This is the lower shell of a motor cover at a robot's elbow; 300 a year are needed. All sizes are from the elbow's axis. The upper shell's edges, to which it is joined, are 200 mm apart outside and 123 mm above the axis, and run from 33 to 300 mm behind it. A flat end plate of the same sheet closes the cover at the back, and is welded to the rear edges of both shells. In front it slips over the casting, whose section is 124 mm wide at a height of 71 mm and widens to 197 mm at 113 mm. Below lies a motor whose top is at 65 mm; inside, a round motor carrier comes down to 75 mm. On one side, from 30 mm off the middle outward, a boss of the casting stands in the way: it reaches 55 mm behind the axis at a height of 68 mm, and 42 mm at 86 mm. The hall is dusty, and the shell carries only itself.

The floor has to pass between a motor at 65 mm and a carrier at 75 mm. With 1.52 mm sheet its underside lies at 68 mm, which leaves 3 mm below and 5.5 mm above.

The sides follow the casting. From a floor 130 mm wide they slope out to 200 mm at a height of 108 mm, then stand upright for 15 mm to meet the upper shell edge to edge. That takes four bends, each with a 3 mm inside radius, in laser-cut DC01, a steel that bends and welds easily.

The boss is cleared by a notch at one front corner. At the floor it reaches 59 mm behind the axis. From a height of 71 mm its edge slants forward with the boss, and it runs out at the front edge by the upper bend. So the sheet stays 4 mm behind the boss at the floor, about 6 mm along the slope and 3 mm at the upper bend, where the boss reaches 30 mm. A single deep notch would open more of the side to dust. So would a step at 86 mm, from 59 to 48 mm: just under it the sheet would stand 59 - 42 = 17 mm behind the boss, and at a height of 104 mm, where the boss has fallen back to 30 mm, 48 - 30 = 18 mm. A strip of soft foam 10 mm thick, stuck to the casting along the notch, closes what is left. The coating follows once the cover is welded.

CAD program (build123d, mm):

```python
"""Cover trough."""

from types import SimpleNamespace as Sizes
from build123d import *

CYCLO_3 = Sizes(out=118, out_pcd=82, out_n=12, out_m=8, stand=15, flange=159, thick=18, pcd=145, n=16, m=6, body=130, length=67, seal=56, wall=20, ratio=121, rated=412, peak=1030, kg=6.3)
GREASE_GAP = 6
J3_OUT = -123
J3_FLOOR = J3_OUT + CYCLO_3.length + GREASE_GAP
J3_MOTOR_Y = J3_FLOOR + CYCLO_3.wall
COVER_BACK = -302
COVER_FRONT = -33
COVER_TOP = 245
COVER_T = 1.52
TROUGH_BEND = 3
COVER_W, COVER_LOW, COVER_KNEE, COVER_KEEL, COVER_JOINT = 200, 68, 108, 130, 123  # the last is the welded seam
COVER_NOTCH, COVER_NOTCH_Z = -59, 71  # for the J3 boss; above this height its edge slants forward


def outline(corners):
    """A face through corners (u, v) or (u, v, radius)."""
    with BuildSketch(mode=Mode.PRIVATE) as sketch:
        turning = sum(a[0] * b[1] - b[0] * a[1] for a, b in zip(corners, [*corners[1:], corners[0]]))
        Polygon(*[c[:2] for c in (corners if turning > 0 else corners[::-1])], align=None)
        for corner in corners:
            if len(corner) > 2:
                fillet(sketch.vertices().sort_by_distance((*corner[:2], 0))[0], corner[2])
    return sketch.face()


def prism(corners, plane, low, high, mode=Mode.ADD):
    extrude(plane.offset(low) * outline(corners), high - low, plane.z_dir, mode=mode)


def folded(line, thick, radius, plane, low, high):
    """A bent sheet: line is its outer face seen along the bends, the metal lies left of it."""
    corners = [Vector(p) for p in line]
    ways = [(b - a).normalized() for a, b in zip(corners, corners[1:])]
    left = [Vector(-w.Y, w.X) for w in ways]
    outer, inner = [line[0]], [tuple(corners[0] + left[0] * thick)[:2]]
    for corner, a, b, p, q in zip(corners[1:], ways, ways[1:], left, left[1:]):
        turns_left = a.cross(b).Z > 0
        shifted = corner + (p + q) * (thick / (1 + p.dot(q)))
        outer.append((corner.X, corner.Y, radius + thick * turns_left))
        inner.append((shifted.X, shifted.Y, radius + thick * (not turns_left)))
    prism([*outer, line[-1], tuple(corners[-1] + left[-1] * thick)[:2], *inner[::-1]], plane, low, high)


END = Plane.YZ  # sketches in y and z; its normal is +x


def cover_lines():
    half, keel = COVER_W / 2, COVER_KEEL / 2
    top = [(half, COVER_JOINT), (half, COVER_TOP), (-half, COVER_TOP), (-half, COVER_JOINT)]
    return top, [(-half, COVER_JOINT), (-half, COVER_KNEE), (-keel, COVER_LOW), (keel, COVER_LOW), (half, COVER_KNEE), (half, COVER_JOINT)]


with BuildPart() as trough:
    folded(cover_lines()[1], COVER_T, TROUGH_BEND, END, COVER_BACK + COVER_T, COVER_FRONT)
    # Notch for the J3 boss
    knee, keel = (Vector(p) for p in cover_lines()[1][1:3])
    step = keel + (knee - keel) * ((COVER_NOTCH_Z - COVER_LOW) / (COVER_KNEE - COVER_LOW))
    square = Vector((knee - keel).Y, -(knee - keel).X) / 4
    prism([tuple(step - square)[:2], (-COVER_W / 2, 0), (J3_MOTOR_Y + 4, 0), (J3_MOTOR_Y + 4, COVER_KNEE), tuple(step + square)[:2]], END, COVER_NOTCH, 0, Mode.SUBTRACT)
    # On the sloping side the edge follows the boss, and runs out at the front by the knee; it is cut square to the sheet
    flank = Plane((0, step.X, step.Y), (1, 0, 0), Vector(0, -square.X, -square.Y).normalized())
    run, rise = COVER_FRONT - COVER_NOTCH, (knee - step).length
    prism([(COVER_NOTCH, 0), (COVER_NOTCH + 2 * run, 2 * rise), (COVER_NOTCH + 2 * run, -rise)], flank, -5, 5, Mode.SUBTRACT)

result = trough.part
```
